Foam pads lie under the straps of a hand exoskeleton. Something has to keep each pad with its strap.

The pad is 19 mm wide and 4 mm thick. The strap on top of it is 15 mm wide and 1.5 mm thick, and must still pass through when it is threaded. The strap's free end later lies over the same spot, so the height above the strap should stay below 1.5 mm. Nothing hard may face the skin, and nothing may pass below the pad's underside. A user may tug the pad with about 5 N. Sweat and disinfectant reach it. Each unit has two, so 200 a year.

A soft bridge over the strap does the job. I cut a band of chloroprene rubber, 9 mm wide and 1 mm thick, bend it into a U over the strap and glue its legs to the pad's edges.

The inner faces stand 19 mm apart to match the pad. The legs end level with its underside, so no rubber edge stands out toward the skin. The bridge clears the strap by 0.1 mm and rises 1.1 mm above it in all, low enough for the free end to lie over it. Unbent, the band is about 31 mm long.

Each leg has 9 x 4 = 36 mm² of glue. A 5 N tug over both comes to 0.07 MPa, so the foam's surface and not the rubber will set the limit. Chloroprene stands sweat; the disinfectant is to be tested.

The model, in CadQuery:

```python
"""Pad keeper."""

import cadquery as cq

WEB_T = 1.5
LAYER_GAP = 0.1
PAD_W, PAD_T, KEEPER_W, KEEPER_T = 19, 4, 9, 1

KEEPER_LEG = PAD_T + WEB_T + LAYER_GAP - KEEPER_T
thickness = KEEPER_T
width = KEEPER_W
inner_radius, outer_radius = thickness, 2 * thickness
top = PAD_W - 2 * inner_radius

result = (
    cq.Workplane("XY")
    .moveTo(-PAD_W / 2 - thickness, -PAD_T - WEB_T / 2)
    .vLine(KEEPER_LEG)
    .tangentArcPoint((outer_radius, outer_radius))
    .hLine(top)
    .tangentArcPoint((outer_radius, -outer_radius))
    .vLine(-KEEPER_LEG)
    .hLine(-thickness)
    .vLine(KEEPER_LEG)
    .tangentArcPoint((-inner_radius, inner_radius))
    .hLine(-top)
    .tangentArcPoint((-inner_radius, -inner_radius))
    .vLine(-KEEPER_LEG)
    .close()
    .extrude(width / 2, both=True)
)
```
